- Camera head on top of a rover's mast: 20 a year, used in rain, aimed by hand through 75° and held by friction.
- Datum: middle of the pivot axis; x sideways, y rearward, z up.
- Mast legs: inner faces at x = ±92, each with a friction washer 24 mm wide and 1 thick. An M6 stud reaches 7 mm past the washer. An M3 stop screw sits at y 4.8, z -19.4.
- A separate front cover closes the part at y = -51, and below z = -33 along a slope that runs back to y = -40 at the underside, z = -60. It carries the camera, which is 42 mm square and reaches back to y = -21. Its 2.9 mm screws enter this part at x ±30, z -19; two more pass up through the floor at x ±24, y -32.
- Two mast cables, 6 mm, bend radius 20, enter by M12 glands, one a side.
- Two lamps, 30 g each, shine forward past the camera. The tail is 16 mm in diameter and 18 long, with an M3 thread 4 mm below its axis and the lead 4 mm above.

Box, pivots and lamp holders have to be one stiff piece with passages inside, and only 20 are needed. Sintered nylon gives that without tools. The part is sealed and painted.

The middle is a box 74 mm wide with 2 mm walls, open at the front. It runs back to y = 56, which leaves 75 mm behind the camera for the cables to turn. The gland holes are low in the side walls, under the wings.

Hollow wings taper outward to a block on each side, whose face at x = 91 leaves exactly the washer's 1 mm. A 24 mm boss behind that face backs the whole washer and takes a 10 mm long M6 insert, since a thread in nylon would wear under a knob. A smaller insert takes the stop screw.

Each lamp's tail sits in a cup on a post above the wing, at x = ±60, clear of the box. One hole behind it takes the screw, the other the lead, which enters the wing's back through a 3.4 mm hole to be potted. The wings open into the box, so the leads run inside and the powder can be emptied.

CAD program (FreeCAD, mm):

```python
"""Head housing."""

import math

import FreeCAD as App
import Part
from FreeCAD import Vector

SIDES = (1, -1)  # left, right


def polar(radius, angle, centre=(0, 0)):
    return (centre[0] + radius * math.cos(math.radians(angle)), centre[1] + radius * math.sin(math.radians(angle)))


CLEAR = {3: 3.4, 4: 4.5, 6: 6.4}
PILOT = {2.9: 2.3, 4.2: 3.3}  # for thread-forming screws in nylon
INSERT_L = {3: 4, 4: 6, 6: 10}  # heat-set inserts, 1 mm larger than their thread
GLAND_HOLE = 12.4  # cable gland M12 x 1.5
HULL_BOSS_D = 10
MAST_X = 146
KNEE_IN = 54
HEAD_STOP_R = 20
FRICTION_D, FRICTION_T = 24, 1
HEAD_TILT = 14
HEAD_X, HEAD_WALL, HEAD_FACE_T, HEAD_EDGE_R = 37, 2, 3, 1.5
HEAD_FRONT, HEAD_BACK, HEAD_TOP, HEAD_CREASE, HEAD_CHIN, HEAD_BOTTOM, HEAD_HEEL = -54, 56, 30, -33, -43, -60, 34
WING_END = MAST_X - KNEE_IN - FRICTION_T
WING_ROOT, WING_TIP, WING_TIP_X = (-50, 24, -34, 19, 11), (-45, 20, -26, 9, 9), 82  # front, back, bottom, top, bevel
BLOCK, BLOCK_WALL = (-28, 28, -30, 26, 5), 2.5
FACE_SCREW_X = 30
FACE_SCREW_Z = -19
CHIN_SCREW_X = 24
CHIN_SCREW_Y = -32
HEAD_GLAND_AT = (24, -42)
LAMP_X = 60
LAMP_Z = 38
LAMP_BACK = 16
LAMP_TAIL_D = 16
LAMP_CUP_L = 18
LAMP_LEAD_Z = -8
LAMP_CUP_PLAY = 0.5
LAMP_SCREW_OFF = 4


def section_wire(points, x):
    """Closed outline through (y, z) points, at x."""
    corners = [Vector(x, y, z) for y, z in points]
    return Part.makePolygon(corners + corners[:1])


def prism(points, x_from, x_to):
    return Part.Face(section_wire(points, x_from)).extrude(Vector(x_to - x_from, 0, 0))


def head_outline():
    return [(HEAD_FRONT, HEAD_TOP), (HEAD_FRONT, HEAD_CREASE), (HEAD_CHIN, HEAD_BOTTOM), (HEAD_HEEL, HEAD_BOTTOM), (HEAD_BACK, HEAD_CREASE), (HEAD_BACK, HEAD_TOP)]


def face_outline():
    """All that lies in front of the seam between face and housing."""
    return [(HEAD_FRONT - 1, HEAD_TOP), (HEAD_FRONT - 1, HEAD_BOTTOM), (HEAD_CHIN + HEAD_FACE_T, HEAD_BOTTOM), (HEAD_FRONT + HEAD_FACE_T, HEAD_CREASE), (HEAD_FRONT + HEAD_FACE_T, HEAD_TOP)]


def bevelled(front, back, bottom, top, bevel, wall=0):
    y0, y1, z0, z1 = front + wall, back - wall, bottom + wall, top - wall
    c = bevel - wall / 2
    return [(y0 + c, z0), (y1 - c, z0), (y1, z0 + c), (y1, z1 - c), (y1 - c, z1), (y0 + c, z1), (y0, z1 - c), (y0, z0 + c)]


def wing(wall=0):
    root = section_wire(bevelled(*WING_ROOT, wall), HEAD_X - HEAD_WALL - wall)
    tip = section_wire(bevelled(*WING_TIP, wall), WING_TIP_X - 2 * wall)
    return Part.makeLoft([root, tip], True, True)


HEAD_STOP = polar(HEAD_STOP_R, HEAD_TILT - 90)


def pivot_bosses():
    x, length = WING_END - 20, 20
    angle = HEAD_TILT - 90
    r = HULL_BOSS_D / 2
    half = FRICTION_D / 2 - r
    inner, outer = polar(HEAD_STOP_R - half, angle), polar(HEAD_STOP_R + half, angle)
    a, b, c = [Vector(x, *polar(r, angle + turn, inner)) for turn in (90, 180, 270)]
    d, e, f = [Vector(x, *polar(r, angle + turn, outer)) for turn in (-90, 0, 90)]
    slot = Part.Wire([
        Part.Arc(a, b, c).toShape(),
        Part.LineSegment(c, d).toShape(),
        Part.Arc(d, e, f).toShape(),
        Part.LineSegment(f, a).toShape(),
    ])
    pivot = Part.makeCylinder(FRICTION_D / 2, length, Vector(x, 0, 0), Vector(1, 0, 0))
    return pivot.fuse(Part.Face(slot).extrude(Vector(length, 0, 0)))


cup_back = LAMP_BACK + HEAD_WALL
housing = prism(head_outline(), 0, HEAD_X)
housing = housing.makeFillet(HEAD_EDGE_R, [e for e in housing.Edges if e.CenterOfMass.x > HEAD_X - 0.01])
housing = housing.fuse(wing())

# block for the pivot
housing = housing.fuse(prism(bevelled(*BLOCK), WING_TIP_X - 4, WING_END))

# cup for the lamp on its post
cup = Part.makeCylinder(LAMP_TAIL_D / 2 + HEAD_WALL, LAMP_CUP_L, Vector(LAMP_X, cup_back, LAMP_Z), Vector(0, -1, 0))
post = Part.makeBox(LAMP_TAIL_D, LAMP_CUP_L, LAMP_Z, Vector(LAMP_X - LAMP_TAIL_D / 2, cup_back - LAMP_CUP_L, 0))
housing = housing.fuse(cup.fuse(post))
housing = housing.cut(wing(HEAD_WALL))

# the block is hollow round its bosses, and open to the wing
bosses = pivot_bosses()
hollow = prism(bevelled(*BLOCK, BLOCK_WALL), WING_TIP_X - 4 + BLOCK_WALL, WING_END - BLOCK_WALL)
housing = housing.cut(hollow.cut(bosses))
opening = prism(bevelled(*WING_TIP, HEAD_WALL), WING_TIP_X - 5, WING_END - BLOCK_WALL)
opening = opening.common(prism(bevelled(*BLOCK, BLOCK_WALL), WING_TIP_X - 5, WING_END - BLOCK_WALL))
housing = housing.cut(opening.cut(bosses))

inside = [(HEAD_FRONT, HEAD_TOP - HEAD_WALL), (HEAD_FRONT, HEAD_BOTTOM + HEAD_WALL), (HEAD_HEEL - 1, HEAD_BOTTOM + HEAD_WALL), (HEAD_BACK - HEAD_WALL, HEAD_CREASE + 1), (HEAD_BACK - HEAD_WALL, HEAD_TOP - HEAD_WALL)]
housing = housing.cut(prism(inside, 0, HEAD_X - HEAD_WALL))

# boss for the face screw
screw_at = Vector(FACE_SCREW_X, HEAD_FRONT + HEAD_FACE_T, FACE_SCREW_Z)
boss = Part.makeCylinder(4, 10, screw_at, Vector(0, 1, 0))
boss = boss.fuse(Part.makeBox(HEAD_X - 1 - FACE_SCREW_X, 10, 8, screw_at - Vector(0, 0, 4)))
boss = boss.cut(Part.makeCylinder(PILOT[2.9] / 2, 10, screw_at, Vector(0, 1, 0)))
housing = housing.fuse(boss)

housing = housing.cut(prism(face_outline(), 0, HEAD_X))
housing = housing.cut(Part.makeCylinder(CLEAR[3] / 2, HEAD_WALL, Vector(CHIN_SCREW_X, CHIN_SCREW_Y, HEAD_BOTTOM)))
housing = housing.cut(Part.makeCylinder(GLAND_HOLE / 2, HEAD_WALL, Vector(HEAD_X, *HEAD_GLAND_AT), Vector(-1, 0, 0)))
for point, thread in (((0, 0), 6), (HEAD_STOP, 3)):
    housing = housing.cut(Part.makeCylinder((thread + 1) / 2, INSERT_L[thread] + 1.5, Vector(WING_END, *point), Vector(-1, 0, 0)))
housing = housing.cut(Part.makeCylinder((LAMP_TAIL_D + LAMP_CUP_PLAY) / 2, LAMP_CUP_L, Vector(LAMP_X, LAMP_BACK, LAMP_Z), Vector(0, -1, 0)))

# the lamp's screw and lead
for s in SIDES:
    housing = housing.cut(Part.makeCylinder(CLEAR[3] / 2, HEAD_WALL, Vector(LAMP_X, LAMP_BACK, LAMP_Z + s * LAMP_SCREW_OFF), Vector(0, 1, 0)))

# the lead enters the wing here, potted in sealant
housing = housing.cut(Part.makeCylinder(CLEAR[3] / 2, 8, Vector(LAMP_X, WING_ROOT[1] + 1, LAMP_LEAD_Z), Vector(0, -1, 0)))

housing = housing.fuse(housing.mirror(Vector(0, 0, 0), Vector(1, 0, 0))).removeSplitter()

result = housing
Part.show(result)
```
